- The upper half of a clamp that fixes a wafer robot's arm to its shaft, inside a vacuum chamber.
- Datum: shaft axis, and the clamp's end nearer the shaft's tip. The shaft's seat is 16 mm across; ring and nut leave 35 mm of length.
- Lower half: a cap with four 4.5 mm holes, 17 mm either side of the axis, at 7 and 28 mm. Its M6 set screw, at 12 mm, bears on a flat of the shaft and sets the arm's angle.
- Arm: a bar 20 mm wide and 25 mm long, starting at 1 mm, its foot 23 mm above the axis. It has two blind M5 threads in the foot, at 7.5 and 19.5 mm, for vented screws.
- No air may stay trapped once the shaft is in place.
- Torque: 15 N m if the arm is caught, 45 N m for a moment.
- The arm is taken off for service.
- 60 a year.

The arm's screws have to come from inside the clamp, since the bar covers the outside. They sit in counterbores 14 mm deep from the split face. This leaves 8.5 mm of metal under the heads and 1.5 mm between heads and shaft.

The shaft would then shut both counterbores. A 4 mm cross hole between them opens both to the chamber. The space under the heads and the ends of the bar's threads empty through the vented screws.

The bar's foot sits in a slot 20 mm wide and 2 mm deep, which keeps it square to the shaft. The four M5 holes run right through, so they vent too; their first 10 mm are threaded.

Stainless 304 holds M5 threads that are undone at each service. Their screws must be silver-plated, since bare stainless ones without grease tend to seize in it. The block is milled, 44 mm wide, and stops 0.5 mm short of the axis so that the halves grip before they touch.

With M4 screws at 2.5 kN each, friction would give 4 x 2.5 x 0.15 x 16 = 24 N m. That would cover 15 N m; at the 45 N m peak the clamp could slip, as it would be 21 N m short. The set screw can't be relied on for the rest: its 4 mm tip bears on the flat at most 2 mm off centre, so 21 N m would load it with 10.5 kN, more than the 10 kN that would hold the cap.

So the four threads are M5. Stainless screws of class 80 at 5 kN each give 4 x 5 x 0.15 x 16 = 48 N m, 3 N m more than the peak. The cap's designer is asked to open its four holes from 4.5 to 5.5 mm, with room for heads 8.5 mm across.

The part in FreeCAD (millimetres):

```python
"""Hub."""

import FreeCAD as App
import Part
from FreeCAD import Vector
from math import radians, sqrt, tan

SHAFT_NOSE = -9
BELLOWS_FLANGE_T = 4
BELLOWS_PITCH = 1.5
BELLOWS_WAVES = 8
NOSE_T = 6
LIFT_SHOULDER = SHAFT_NOSE - BELLOWS_FLANGE_T - BELLOWS_PITCH * BELLOWS_WAVES
SEAT_D = 16
HUB_W, HUB_L, HUB_TOP, HUB_CORNER, HUB_SPLIT, HUB_SLOT = 44, 35, 25, 4.5, 0.5, 2
HUB_SCREW_X = 17
HUB_SCREW_Y = (7, 28)
HUB_Y = LIFT_SHOULDER - NOSE_T - HUB_L
ARM_W = 20
BRACKET_Y, BRACKET_FOOT, BRACKET_SCREWS = HUB_Y + 1, HUB_TOP - HUB_SLOT, (6.5, 18.5)
HUB_VENT_D = 4
HUB_VENT_Z = 11.5
X = Vector(1, 0, 0)
Z = Vector(0, 0, 1)
PITCH = {2: 0.4, 2.5: 0.45, 3: 0.5, 4: 0.7, 5: 0.8, 6: 1, 8: 1.25}
CLEARANCE = {2: 2.4, 2.5: 2.9, 3: 3.4, 4: 4.5, 5: 5.5, 6: 6.6, 8: 9}
COUNTERBORE = {3: 6, 4: 7.5, 5: 9.5, 6: 11}
DRILL_ANGLE = 140


def block(x0, x1, y0, y1, z0, z1):
    return Part.makeBox(x1 - x0, y1 - y0, z1 - z0, Vector(x0, y0, z0))


def drilled(d, at, along, depth):
    """Blind holes with a drill point."""
    point = d / 2 / tan(radians(DRILL_ANGLE / 2))
    tools = []
    for spot in at:
        tools.append(Part.makeCylinder(d / 2, depth, spot, along))
        tools.append(Part.makeCone(d / 2, 0, point, spot + along * depth, along))
    return tools


def clear(size, at, along, depth, sunk):
    """Counterbored clearance holes."""
    tools = []
    for spot in at:
        tools.append(Part.makeCylinder(COUNTERBORE[size] / 2, sunk, spot, along))
        tools.append(Part.makeCylinder(CLEARANCE[size] / 2, depth, spot, along))
    return tools


def tapped(size, at, along, thread, depth):
    """Through holes, threaded over their first part."""
    d = round(size - PITCH[size], 2)
    tools = []
    for spot in at:
        tools.append(Part.makeCylinder(size / 2, thread, spot, along))
        tools.append(Part.makeCylinder(d / 2, depth, spot, along))
    return tools


CLAMP_SCREWS = [(side * HUB_SCREW_X, y) for side in (1, -1) for y in HUB_SCREW_Y]
HUB_HOLES = dict(
    cap=tapped(5, [Vector(x, y, HUB_SPLIT) for x, y in CLAMP_SCREWS], Z, 10, HUB_TOP - HUB_SPLIT),  # through, so that they vent
    bracket=clear(5, [Vector(0, BRACKET_Y - HUB_Y + y, HUB_SPLIT) for y in BRACKET_SCREWS], Z, BRACKET_FOOT - HUB_SPLIT, sunk=14),
    vent=drilled(HUB_VENT_D, [Vector(-HUB_W / 2, BRACKET_Y - HUB_Y + sum(BRACKET_SCREWS) / 2, HUB_VENT_Z)], X, HUB_W / 2 + 2))  # it opens both counterbores


def hub_outline():
    seat_x = sqrt((SEAT_D / 2) ** 2 - HUB_SPLIT ** 2)
    start, end = Vector(seat_x, 0, HUB_SPLIT), Vector(-seat_x, 0, HUB_SPLIT)
    sides = Part.makePolygon([
        start,
        Vector(HUB_W / 2, 0, HUB_SPLIT),
        Vector(HUB_W / 2, 0, HUB_TOP - HUB_CORNER),
        Vector(HUB_W / 2 - HUB_CORNER, 0, HUB_TOP),
        Vector(-HUB_W / 2 + HUB_CORNER, 0, HUB_TOP),
        Vector(-HUB_W / 2, 0, HUB_TOP - HUB_CORNER),
        Vector(-HUB_W / 2, 0, HUB_SPLIT),
        end,
    ])
    seat = Part.Arc(end, Vector(0, 0, SEAT_D / 2), start).toShape()
    return Part.Face(Part.Wire(sides.Edges + [seat]))


piece = hub_outline().extrude(Vector(0, HUB_L, 0))
piece = piece.cut(block(-ARM_W / 2, ARM_W / 2, 0, HUB_L, BRACKET_FOOT, HUB_TOP))
for tools in HUB_HOLES.values():
    for tool in tools:
        piece = piece.cut(tool)

result = piece.removeSplitter()
Part.show(result)
```
